Just before a conveyor's head drum, a steel guard lies under the belt. When a sack of up to 50 kg passes, the 600 mm belt sags onto that guard at 1.25 m/s. Design the surface it slides on; it must not wear the belt, and will itself wear.

The seat is flat, 40 mm deep and 4 mm thick. From its edge nearest the drum, four 6.6 mm holes lie 22 mm back, at 90 and 270 mm to each side of the middle. Upright cheeks stand 313.5 mm from the middle. With no load the belt's underside runs about 13 mm above the seat at that edge and 15 mm above it 45 mm back, where the belt arrives. Dust and rain get in. One per machine, 300 a year.

A rubber belt sliding on steel would wear, so the contact is UHMW polyethylene, which slides dry and resists abrasion. Plain strip, sawn to length, drilled and countersunk, needs no mould at 300 a year.

The strip is 620 mm long: wider than the belt by 10 mm a side, and 3.5 mm short of each cheek. At 10 mm thick it leaves about 3 mm under an unloaded belt, so it touches only when a sack passes. It is 45 mm deep, and the upper edge that meets the belt has a 3 mm bevel, so that no sharp corner scrapes it.

Four M6 countersunk screws hold it. Their countersinks open to 17.4 mm, which puts the heads 2 mm below the surface. The strip can wear that far before steel reaches the belt.

The model, in build123d:

```python
"""Glide strip."""

from build123d import *

GLIDE_L, GLIDE_W, GLIDE_T, GLIDE_LEAD, GLIDE_SUNK = 620, 45, 10, 3, 2
GLIDE_SCREWS, SUNK_HEAD_D = [(x, 22) for x in (-270, -90, 90, 270)], 13.44  # ISO 10642 M6
METRIC = {4: (7, 2.8, 3.2, 4.3, 9, 0.8, 4.5), 5: (8, 3.5, 4.7, 5.3, 10, 1, 5.5), 6: (10, 4, 5.2, 6.4, 12, 1.6, 6.6), 8: (13, 5.3, 6.8, 8.4, 16, 1.6, 9),
          10: (16, 6.4, 8.4, 10.5, 20, 2, 11), 12: (18, 7.5, 10.8, 13, 24, 2.5, 13.5), 16: (24, 10, 14.8, 17, 30, 3, 17.5), 20: (30, 12.5, 18, 21, 37, 3, 22)}
CLEAR = {d: row[6] for d, row in METRIC.items()}


def outline(points):
    """A polygon, always counter-clockwise."""
    area = sum(a[0] * b[1] - a[1] * b[0] for a, b in zip(points, [*points[1:], points[0]]))
    with BuildSketch() as face:
        Polygon(*(points if area > 0 else points[::-1]), align=None)
    return face.sketch


GLIDE_SECTION = [(0, 0), (GLIDE_W, 0), (GLIDE_W, GLIDE_T - GLIDE_LEAD), (GLIDE_W - GLIDE_LEAD, GLIDE_T), (0, GLIDE_T)]
GLIDE_SINK_D = SUNK_HEAD_D + 2 * GLIDE_SUNK

with BuildPart() as strip:
    with BuildSketch(Plane.YZ):
        add(outline(GLIDE_SECTION))
    extrude(amount=GLIDE_L / 2, both=True)
    with Locations(*[(x, y, GLIDE_T) for x, y in GLIDE_SCREWS]):
        CounterSinkHole(CLEAR[6] / 2, GLIDE_SINK_D / 2, counter_sink_angle=90)

result = strip.part
```
